- Threaded metal end of an insulating rod of cast epoxy, 49 across, that works a 12 kV switch. The resin is cast round it.
- Takes an M12 eye bolt that reaches 22 into it, and must let the bolt be screwed in up to 4 further to set the switch.
- A flanged lock nut on the bolt tightens against the insert's mouth, and mustn't press on the resin.
- Loads along the rod: 1,600 N push, 1,430 N pull, 10,000 times. Tightening the nut also tries to twist it loose.
- The insert is live. An earthed steel piece begins 108 from its mouth, on the same axis; the resin between must stand 75 kV impulse.
- 3,000 a year.

Free-cutting steel suits a small part that is all turning, knurling and tapping; zinc plating protects the exposed mouth.

The thread is 26 deep, for the bolt's 22 plus its 4 of adjustment. Drill run-out and point end at 32.6, just short of the groove that follows, so that the groove leaves a solid core.

The outside is 21.5, knurled against twisting. A groove 6 wide and 1.5 deep, from 33 to 39, lets resin lock in behind the last land. Its shoulder is 94 mm², so the pull presses the resin with 15 MPa. The push goes through the closed end at under 6 MPa, and a 1.5 chamfer there takes away the sharp edge.

At 45 long it leaves 63 of resin to the earthed piece, an average of 1.2 kV/mm at 75 kV. The mouth is cast 0.5 proud, so the nut clamps metal only.

CAD program (CadQuery, mm):

```python
"""Rod insert."""

import cadquery as cq

PITCHES = {3: 0.5, 4: 0.7, 5: 0.8, 6: 1, 8: 1.25, 10: 1.5, 12: 1.75, 16: 2, 20: 2.5}  # ISO 261, coarse
TAP_DRILL = {3: 2.5, 4: 3.3, 5: 4.2, 6: 5, 8: 6.8, 10: 8.5, 12: 10.2, 16: 14, 20: 17.5}
POINT, TAP_RUN_OUT = 0.3, 2  # a drill's point, in diameters; the plain hole under a blind thread, in pitches
INSERT_GROOVE = (6, 1.5)  # wide, deep; it lies its own width from the blind end
ROD_INSERT = (12, 21.5, 45, 26)


def tapped_hole(d, deep):
    """A blind thread from z = 0 upward, with the tap drill's run-out and point."""
    core, floor = TAP_DRILL[d], deep + TAP_RUN_OUT * PITCHES[d]
    return (
        cq.Workplane("XZ")
        .polyline([(0, 0), (d / 2, 0), (d / 2, deep), (core / 2, deep), (core / 2, floor), (0, floor + POINT * core)])
        .close()
        .revolve(360, (0, 0), (0, 1))
    )


def insert_blank(sizes):
    """Grooved, so that resin keys into it; the knurl on its outside isn't drawn. The mouth lies on z = 0."""
    (_, d, length, _), (wide, deep) = sizes, INSERT_GROOVE
    groove = (
        cq.Workplane("XY")
        .workplane(offset=length - 2 * wide)
        .circle(d)
        .circle(d / 2 - deep)
        .extrude(wide)
    )
    return cq.Workplane("XY").circle(d / 2).extrude(length).faces(">Z").edges().chamfer(deep).cut(groove)


sizes = ROD_INSERT

result = insert_blank(sizes).cut(tapped_hole(sizes[0], sizes[3]))
```
